Both motors of a camera gimbal are held by their outer bell, while the base turns. The bell is 27.5 mm across; its flat end, 25 mm across, lies 22 mm above the motor's mounting face and has two M2 threads, 6 mm either side of the axis. A 4 mm thick metal ring round the motor, 36 mm outside, has its far face 9.5 mm above that mounting face and four 2.2 mm holes on a 32.2 mm circle, 45° from the line of the bell's threads. This part joins bell to ring and shields the motor. It passes on 0.04 N m of motor torque and up to 0.36 N m of tilting, taken at the bell's flat end, from the camera's weight. The turning base, also 27.5 mm across, runs inside the ring's 28.4 mm bore, and rubs on it once it is 0.45 mm off centre. Yearly need: 3,000.

A cup does both jobs: its floor takes the bell and its rim meets the ring. It is turned from 6061-T6 bar, with bore and rim cut in one setting, because the bell must sit true to the ring.

The bore is 28.4 mm, 0.45 mm clear of the bell all round, and 12.5 mm deep, the distance from the ring's face to the bell's end. The outside is 36 mm, flush with the ring. That leaves a 3.8 mm wall, with the four M2 threads in its middle, 5 mm deep from the rim.

The floor is 1.5 mm thick, with two 2.2 mm holes for the bell's screws. The camera's tilting puts less than 20 N on either screw, since the bell's broad end leans on the floor. A small cone at the mouth guides the bell in, and the outer edge is chamfered at 1 mm.

CAD program (CadQuery, mm):

```python
"""Motor cover. Its rim is at z = 0; the motor's bell is screwed to its floor."""

import cadquery as cq

LEAD_IN = 0.5
SIDES = (1, -1)
M2_CLOSE = 2.2
TAP_DRILL, TAP_PAST = {2: 1.6, 3: 2.5, 5: 4.2}, 1.5  # a blind hole is drilled so far past its thread
GIMBAL_H = 22
BELL_HOLE_R = 6
MEMBER_T = 4
RING_D = 36
RING_BORE = 28.4
RING_PCD = 32.2
RING_Z = 5.5
COVER_Z, COVER_FLOOR, COVER_THREAD, COVER_CHAMFER = RING_Z + MEMBER_T, 1.5, 5, 1

BELL_HOLES = [(s * BELL_HOLE_R, 0) for s in SIDES]

depth = GIMBAL_H - COVER_Z
cover = (
    cq.Workplane("XY")
    .circle(RING_D / 2)
    .extrude(depth + COVER_FLOOR)
    .faces(">Z")
    .edges()
    .chamfer(COVER_CHAMFER)
    .faces("<Z")
    .workplane()
    .hole(RING_BORE, depth)
    .faces("<Z")
    .edges(cq.selectors.RadiusNthSelector(0))
    .chamfer(LEAD_IN)
)
cover = (
    cover.faces("<Z")
    .workplane(origin=(0, 0, 0))
    .polarArray(RING_PCD / 2, 45, 360, 4)
    .cboreHole(TAP_DRILL[2], 2, COVER_THREAD, COVER_THREAD + TAP_PAST)
)
cover = (
    cover.faces(">Z")
    .workplane(origin=(0, 0, 0))
    .pushPoints(BELL_HOLES)
    .hole(M2_CLOSE)
)

result = cover
```
